The arm stands on a microscope's base and guides its focusing slide. Datum: optical axis x = y = 0, y rearward, z from the bench.

- Deck at z = 60: M4 screws come from below at (±10.2, 94) and (±10.2, 115), lamp leads at (0, 105). The leads need a slack loop inside.
- Brass slide, 60.5 mm long: 60 degree dovetail, widest at the rear; its flanks' lines meet y = 91.5 at x = -10 and 11.2. A bronze gib, 1.7 mm wide, lies on its left. The slide's lower end moves from z = 108 to 150.
- A 3 mm screw in the slide, at x = 5.5, reaches y = 93.1 and must stop both ends of travel, at z = 136 and 178.
- Pinion axis y = 99.5, z = 163, in two 9 mm bushes that must not turn. The 6 mm wide rack reaches y = 96.4.
- The leads' 3.5 mm sleeve moves with the slide, at x = -4. Its axis goes from z = 113.5 to 155.5, and its end reaches y = 104.8.

Head and camera load the guide with 1,500 N mm. 10,000 a year.

Leads, rack and pinion all run inside the arm, so it is a hollow die casting in A380 aluminium. The guide and bores are machined afterwards.

The guide is 51.5 mm long and ends at z = 183.5. With the slide at the top, 33.5 mm stay engaged, and the guide's edges carry 1,500 / (2/3 x 33.5) = 67 N. The left flank is cut wider for the gib. Four M2 screws, 14.5 mm apart, press on it and take up play.

One 8.97 mm bore passes through both sides, so the two bushes line up and press in with 0.03 mm of interference. An M3 screw from the top locks each against turning.

The stop pocket is 45 mm long. Less the 3 mm screw, that gives 42 mm of travel. Its end faces are milled. A 5.4 mm slot lets the wire sleeve move with the slide.

At the foot the hollow has the section of a cross. It holds the leads' loop and leaves a boss in each corner for 10 mm of M4 thread.

The model, in FreeCAD:

```python
"""Arm."""

import FreeCAD as App
import Part
from FreeCAD import Vector
from math import radians, sqrt, tan

SIDES = (1, -1)  # right, left
DRAFT = 1
PITCH = {1.6: 0.35, 2: 0.4, 2.5: 0.45, 3: 0.5, 4: 0.7}
DECK_Z = 60
ARM_HALF, ARM_BACK, ARM_TOP, GUIDE_Y, GUIDE_Z = 14.3, 123, 183.5, 87.5, 132
ARM_FRONT = [(83.5, DECK_Z), (94, 94), (97.3, GUIDE_Z + 0.2)]
ARM_NAPE = [(ARM_BACK, 118), (119, 153), (108, ARM_TOP + 0.4)]
ARM_SCREWS = [Vector(s * 10.2, y, DECK_Z) for y in (94, 115) for s in SIDES]
POCKET_HALF, POCKET_Z, POCKET_BACK = 7.5, (134.5, 179.5), [(118, 134.5), (113.5, 160), (106, 179.5)]
DOVE_HALF = 11.2
DOVE_DEPTH = 4
DOVE_ANGLE = 60
GIB_BACK = 11.7
GIB_M = 2
SLIDE_BACK = GUIDE_Y + DOVE_DEPTH
GIB_Y, GIB_Z, GIB_PITCH = GUIDE_Y + 2.1, 136, 14.5
GIB_SCREWS = [Vector((SLIDE_BACK - GIB_Y) / tan(radians(DOVE_ANGLE)) - GIB_BACK, GIB_Y, GIB_Z + k * GIB_PITCH) for k in range(4)]
FOCUS = (-15, 27)
STOP_X = (2, 7.8)
STOP_DEPTH = 6.5
SLEEVE_AT = (-4, 128.5)
SLEEVE_SLOT = 5.4
MODULE = 0.5
TEETH = 14
SHIFT = 0.3
PINION_Y, PINION_Z = 99.5, 163
RACK_SLOT = 7
RACK_TIP = PINION_Y - MODULE * (TEETH / 2 + SHIFT - 1)
RACK_ROOM = RACK_TIP + 0.4
BUSH_D = 9
BUSH_SCREWS = [Vector(s * 10.3, PINION_Y, PINION_Z + BUSH_D / 2) for s in SIDES]  # from the arm's top they keep the bushes from turning


def slope(angle):
    return tan(radians(angle))


def drill(points, direction, d, depth, tap, tap_depth):
    """Drills from each point along the direction; a tapped hole stands at its major diameter."""
    tools = []
    for p in points:
        tools.append(Part.makeCylinder(d / 2, depth, p, direction))
        tools.append(Part.makeCone(d / 2, 0, 0.3 * d, p + direction * depth, direction))
        tools.append(Part.makeCylinder(tap / 2, tap_depth, p, direction))
    return tools


def tapped(points, direction, m, depth):
    return drill(points, direction, m - PITCH[m], depth + 1.6 * PITCH[m], m, depth)


def through(points, direction, d, depth):
    return [Part.makeCylinder(d / 2, depth, p, direction) for p in points]


def side(points):
    """Points (y, z) on the plane x = -ARM_HALF."""
    return [Vector(-ARM_HALF, y, z) for y, z in points]


def across(*edges):
    """A side profile, extruded over the arm's full width."""
    return Part.Face(Part.Wire(list(edges))).extrude(Vector(2 * ARM_HALF, 0, 0))


def rounded(corners, radii):
    """A closed wire with square corners, each rounded to its radius."""
    ends, arcs = [], []
    for i, p in enumerate(corners):
        r = radii[i]
        u = (corners[i - 1] - p).normalize()
        v = (corners[(i + 1) % len(corners)] - p).normalize()
        ends.append((p + u * r, p + v * r))
        arcs.append([Part.Arc(p + u * r, p + (u + v) * (r * (1 - sqrt(0.5))), p + v * r).toShape()] if r else [])
    edges = []
    for i, arc in enumerate(arcs):
        edges += [Part.LineSegment(ends[i - 1][1], ends[i][0]).toShape()] + arc
    return Part.Wire(edges)


def rounded_rectangle(x, y, z, width, height, r):
    """Stands across y, centred on x and z."""
    a, b = width / 2, height / 2
    return rounded([Vector(x + i * a, y, z + k * b) for i, k in ((1, -1), (1, 1), (-1, 1), (-1, -1))], [r] * 4)


def arm_outline():
    front, nape = side(ARM_FRONT), side(ARM_NAPE)
    return across(
        Part.Arc(*front).toShape(),
        Part.makePolygon([front[2], *side([(GUIDE_Y, GUIDE_Z + 0.4), (GUIDE_Y, ARM_TOP)]), nape[2]]),
        Part.Arc(*nape[::-1]).toShape(),
        Part.makePolygon([nape[0], *side([(ARM_BACK, DECK_Z)]), front[0]]),
    )


def hollow_section(z, inset):
    """A cross that leaves a screw boss in each corner."""
    a, b = ARM_HALF - 3.5 - inset, 14.6 / 2 - inset
    c, d = 14 / 2 - inset, 46 / 2 - inset
    corners = [(a, -b), (a, b), (c, b), (c, d), (-c, d), (-c, b), (-a, b), (-a, -b), (-c, -b), (-c, -d), (c, -d), (c, -b)]
    return rounded([Vector(x, 104.5 + y, z) for x, y in corners], [0, 0, 2 + inset] * 4)


def arm_hollow():
    (y0, z0), (y1, z1), (y2, _), top = *ARM_FRONT, POCKET_Z[0] + 1.5
    front = side([(y0 + 3.2, z0), (y1 + 3.2, z1), (y2 + 5, top)])
    back = side([(POCKET_BACK[0][0] - 1.5, top), (ARM_BACK - 3, z0)])
    hollow = across(Part.Arc(*front).toShape(), Part.makePolygon([front[2], *back, front[0]]))
    sections = [hollow_section(DECK_Z, 0), hollow_section(top, (top - DECK_Z) * slope(DRAFT))]
    return hollow.common(Part.makeLoft(sections, True, True))


def arm_pocket():
    points = side([(GUIDE_Y - 1, POCKET_Z[0]), *POCKET_BACK, (GUIDE_Y - 1, POCKET_Z[1])])
    pocket = across(Part.makePolygon(points + points[:1]))
    width, height, depth = 2 * POCKET_HALF, POCKET_Z[1] - POCKET_Z[0] - 0.4, 35
    y, z, inset = SLIDE_BACK - 5, sum(POCKET_Z) / 2, depth * slope(DRAFT)
    sections = [
        rounded_rectangle(0, y, z, width, height, 1),
        rounded_rectangle(0, y + depth, z, width - 2 * inset, height - 2 * inset, 1 - inset),
    ]
    return pocket.common(Part.makeLoft(sections, True, True))


def sleeve_section(y, r):
    x, z0 = SLEEVE_AT[0], SLEEVE_AT[1] + FOCUS[0]
    z1 = z0 + 28
    return Part.Wire([
        Part.Arc(Vector(x - r, y, z0), Vector(x, y, z0 - r), Vector(x + r, y, z0)).toShape(),
        Part.LineSegment(Vector(x + r, y, z0), Vector(x + r, y, z1)).toShape(),
        Part.Arc(Vector(x + r, y, z1), Vector(x, y, z1 + r), Vector(x - r, y, z1)).toShape(),
        Part.LineSegment(Vector(x - r, y, z1), Vector(x - r, y, z0)).toShape(),
    ])


def dovetail(right, left, front, back=SLIDE_BACK):
    """A section between two 60 degree flanks, which meet the guide's floor at x = right and x = -left."""
    lean = lambda y: (SLIDE_BACK - y) / slope(DOVE_ANGLE)
    return [(right - lean(back), back), (lean(back) - left, back), (lean(front) - left, front), (right - lean(front), front)]


cast = False

# the sides draw in by 0.7 degrees towards the front
narrow = ARM_HALF - (ARM_BACK + 1) * slope(0.7)
corners = [Vector(-narrow, 0, 0), Vector(narrow, 0, 0), Vector(ARM_HALF, ARM_BACK + 1, 0), Vector(-ARM_HALF, ARM_BACK + 1, 0)]
sides = Part.Face(Part.makePolygon(corners + corners[:1])).extrude(Vector(0, 0, 200))

arm = arm_outline().common(sides)
arm = arm.cut(arm_hollow()).cut(arm_pocket())

# the wire sleeve's slot
sleeve = [sleeve_section(GUIDE_Y - 1, SLEEVE_SLOT / 2), sleeve_section(GUIDE_Y + 16, SLEEVE_SLOT / 2 - 17 * slope(1.5))]
arm = arm.cut(Part.makeLoft(sleeve, True, True))

if not cast:
    points = [Vector(x, y, GUIDE_Z) for x, y in dovetail(DOVE_HALF, GIB_BACK, GUIDE_Y - 1)]
    arm = arm.cut(Part.Face(Part.makePolygon(points + points[:1])).extrude(Vector(0, 0, 60)))
    arm = arm.cut(Part.makeBox(RACK_SLOT, RACK_ROOM - GUIDE_Y, 60, Vector(-RACK_SLOT / 2, GUIDE_Y, GUIDE_Z)))

    # the stop faces are milled
    stop = rounded_rectangle(sum(STOP_X) / 2, GUIDE_Y, sum(POCKET_Z) / 2, STOP_X[1] - STOP_X[0], POCKET_Z[1] - POCKET_Z[0], 2)
    arm = arm.cut(Part.Face(stop).extrude(Vector(0, STOP_DEPTH, 0)))

    arm = arm.cut(through([Vector(-ARM_HALF, PINION_Y, PINION_Z)], Vector(1, 0, 0), BUSH_D - 0.03, 2 * ARM_HALF))
    arm = arm.cut(through([p - Vector(4, 0, 0) for p in GIB_SCREWS], Vector(1, 0, 0), GIB_M, 5))
    arm = arm.cut(through([p + Vector(0, 0, 16.5) for p in BUSH_SCREWS], Vector(0, 0, -1), 3, 17.5))
    arm = arm.cut(tapped(ARM_SCREWS, Vector(0, 0, 1), 4, 10))

result = arm.removeSplitter()
Part.show(result)
```
